A robot joint's hollow motor shaft ends in an M25 × 1 thread, interrupted by two flats, 23 mm across. We need the part that goes on it and clamps brake hub and bearing together with about 3 kN. Each robot has three, so 3,000 a year.

Heights are from the rear bearing's face. The hub, 30 mm across, ends at 8.5 mm, and the shaft at 12 mm. Round the hub lies a disc spring, 30.4 × 42 mm, that pushes up with at most 320 N; its inner edge must be held at 8.5 mm.

Your part also carries and centres a magnetic ring, 56 × 41 × 2.5 mm, with its lower face at 12 mm. Within that turns a second ring, 34.5 mm across, from 13 to 14.5 mm high, which must not be touched. Sensors begin above at 14.9 mm.

It runs at up to 3,030 rpm and has to be tightened from above, with the magnetic ring already in place.

One turned nut does all three jobs, because once it stands on the hub, its two faces fix the heights of spring and magnetic ring. Tightened on the hub with 15 Nm it clamps with 15 / (0.2 × 0.025) = 3 kN.

Between hub and magnetic ring there are 3.5 mm, so the nut has three and a half turns of thread. The shaft's flats take a quarter of each turn, but on the rest C45 steel carries the load easily: about 29 MPa in shear. The body is 45 mm across, so its underside covers the whole spring.

A rim, 2 mm high and 40.9 mm outside, centres the magnetic ring, which is bonded on. Inside, the rim is 38 mm wide and clears the second ring by 1.75 mm a side.

There is no room for a hexagon, so two 3 mm holes on a 32 mm circle take a pin spanner before the inner ring goes in. Threadlocker keeps the nut tight. It is blackened against rust.

CAD program (build123d, mm):

```python
"""Arm preload ring. A shaft nut for a pin spanner. Tightened on the hub with 15 N m and threadlocker, it clamps the rear bearing, and fixes the disc spring's
height and the motor encoder's air gap."""

import math
from dataclasses import dataclass
from build123d import *

SHOULDER_HEIGHT = 180.7
UPPER_ARM_OFFSET = 176
RATIO = 101  # 200 teeth on the fixed flexspline, 202 on the circular spline
BOND = 0.04
CLAMP_BAND = 14
SLIDE_GAP = 1
COLLAR_BAND = 10.5
PLATE_T = 5
BRAKE_Z = 4.5
BRAKE_T = 1.5
LINING_T = 0.5
PRESSURE_T = 1
NUT_TOP = 12
NUT_HOLE = 3
PRESSURE_Z = BRAKE_Z + BRAKE_T + LINING_T
BOARD_HEIGHT = 18
BOARD_T = 1.6
COVER_T = 1
GUARD_T = 2
ENCODER_TOP = 14.5
MOTOR_RING = (20.5, 28)
OUTPUT_RING_R = 17.25
RIM_SLANT = 17
LID_WALL = 2.2
LID_DRAFT = 1.5


@dataclass(frozen=True)
class Port:
    """A clamped connection."""
    r: float
    pilot_r: float
    dowel_r: float
    dowel: int  # twice as long as it is thick

    dowel_depth = property(lambda port: port.dowel + 0.5)


@dataclass(frozen=True)
class Size:
    """A joint. Its z runs from the housing's output end to the lid; the side port points along +x."""
    name: str
    r: float
    wall: float
    port: Port | None  # None: screwed
    port_z: float
    neck: float
    blend: float
    rim_z: float
    lid_z: float
    lid_round: float
    posts: tuple
    post_r: float
    upper_post: float
    ribs: tuple
    gear: int
    gear_nm: float  # the highest average torque that the reducer's maker permits
    gear_r: float
    mouth_r: float
    race_r: float
    spline_r: float
    pitch_r: float
    flange_t: float
    spline_t: float
    race_t: float
    brim_t: float
    bolt: int
    output_r: float
    fixed_r: float
    output_screw: int
    gear_screw: int
    shaft: int
    bearing: str
    bearing_r: float
    bearing_mid_r: float
    bearing_t: float
    seal_r: float
    stator_r: float
    gap_r: float
    stator_z: float
    stator_t: float
    can_z: float
    brake_angle: float
    brake_r: float
    disc_t: float
    disc_free: float
    disc_fitted: float
    wire: float
    amps: int
    motor_nm: float
    peak_nm: float
    speed: float

    band = property(lambda j: CLAMP_BAND if j.port else COLLAR_BAND)
    zone = property(lambda j: j.band + SLIDE_GAP)
    shaft_r = property(lambda j: j.shaft / 2)
    tube_r = property(lambda j: math.floor(j.shaft / 2 - 3))
    hub_r = property(lambda j: j.shaft / 2 + 2.5)
    hub_top = property(lambda j: PRESSURE_Z + PRESSURE_T + j.disc_fitted)
    clutch_r = property(lambda j: j.shaft / 2 + 9)
    cap_screw_r = property(lambda j: j.bearing_r + 6.5)
    tube_z = property(lambda j: j.flange_t - 11)
    race_z = property(lambda j: j.flange_t + j.spline_t)
    seat_z = property(lambda j: j.race_z + 1 + j.race_t + j.brim_t)
    floor_z = property(lambda j: j.seat_z + 1.5 + j.wall)
    ledge_z = property(lambda j: j.race_z + 1 + j.gear_screw)
    boss_z = property(lambda j: j.floor_z - j.bearing_t - 6)
    plate_z = property(lambda j: j.can_z + PLATE_T)
    plate_r = property(lambda j: j.r - j.wall - 0.6)
    plate_screw_r = property(lambda j: j.stator_r + 3.75)
    board_z = property(lambda j: j.plate_z + BOARD_HEIGHT)
    cover_z = property(lambda j: j.board_z + BOARD_T + j.upper_post)
    recess_z = property(lambda j: j.cover_z + COVER_T + LID_WALL)
    bead_x = property(lambda j: -j.r * tan(RIM_SLANT) * tan(LID_DRAFT))
    star_r = property(lambda j: j.brake_r - 1.5)
    well_r = property(lambda j: j.star_r + 0.7)
    flat_x = property(lambda j: j.well_r + GUARD_T)
    link_wire = property(lambda j: max(j.wire, LINK_WIRE))
    rated_nm = property(lambda j: min(round(j.motor_nm * RATIO * 0.8), j.gear_nm))


BASE_HEIGHT = 86
LARGE_PORT = Port(75, 43, 51, 5)
LARGE_PORT_Z = SHOULDER_HEIGHT - BASE_HEIGHT - CLAMP_BAND - SLIDE_GAP
LINK_WIRE = 2.4
LARGE = Size(
    "Large", r=75, wall=4, port=LARGE_PORT, port_z=LARGE_PORT_Z, neck=UPPER_ARM_OFFSET - LARGE_PORT_Z - CLAMP_BAND - SLIDE_GAP, blend=5,
    rim_z=135, lid_z=168, lid_round=11, posts=(30, 90, 150, 210, 270, 330), post_r=66, upper_post=13, ribs=(120, 150, 210, 240),
    gear=32, gear_nm=281, gear_r=71, mouth_r=71, race_r=58, spline_r=55, pitch_r=40.5, flange_t=10, spline_t=20, race_t=24, brim_t=5,
    bolt=5, output_r=50, fixed_r=66, output_screw=35, gear_screw=40,
    shaft=25, bearing="6005", bearing_r=23.5, bearing_mid_r=16, bearing_t=12, seal_r=17.5,
    stator_r=56.75, gap_r=35, stator_z=74, stator_t=36, can_z=115, brake_angle=180, brake_r=63, disc_t=0.7, disc_free=1.6, disc_fitted=1,
    wire=2.8, amps=25, motor_nm=4, peak_nm=330, speed=120)
DOWN = (Align.CENTER, Align.CENTER, Align.MAX)


def tan(degrees):
    return math.tan(math.radians(degrees))


def around(r, angles, z=0, then=Location()):
    """Places on a circle about z."""
    return [Rot(0, 0, a) * Pos(r, 0, z) * then for a in angles]


def section(points, plane):
    """A third number rounds that corner."""
    with BuildSketch(plane) as sketch:
        Polygon(*[point[:2] for point in points], align=None)
        for x, y, radius in (point for point in points if len(point) == 3):
            fillet(sketch.vertices().sort_by_distance((x, y, 0))[0], radius)
    return sketch.sketch


def turned(points, mode=Mode.ADD, at=Location()):
    """Revolves a section of (r, z) points about the z of a place."""
    revolve(section(points, Plane(at * Plane.XZ.location)), at.z_axis, mode=mode)


def bore(d, depth):
    Cylinder(d / 2, depth, align=DOWN, mode=Mode.SUBTRACT)


def preload_ring_profile(j):
    spigot, top = MOTOR_RING[0] - BOND, ENCODER_TOP - 0.5
    return [(j.shaft_r, j.hub_top), (MOTOR_RING[0] + 2, j.hub_top), (MOTOR_RING[0] + 2, NUT_TOP), (spigot, NUT_TOP), (spigot, top - 0.3), (spigot - 0.3, top),
            (OUTPUT_RING_R + 1.75, top), (OUTPUT_RING_R + 1.75, NUT_TOP), (j.shaft_r, NUT_TOP)]


def nut_holes(j):
    return around(j.shaft_r + 3.5, (0, 180), NUT_TOP)


j = LARGE

with BuildPart() as part:
    turned(preload_ring_profile(j))
    with Locations(*nut_holes(j)):
        bore(NUT_HOLE, NUT_TOP)

result = part.part
```
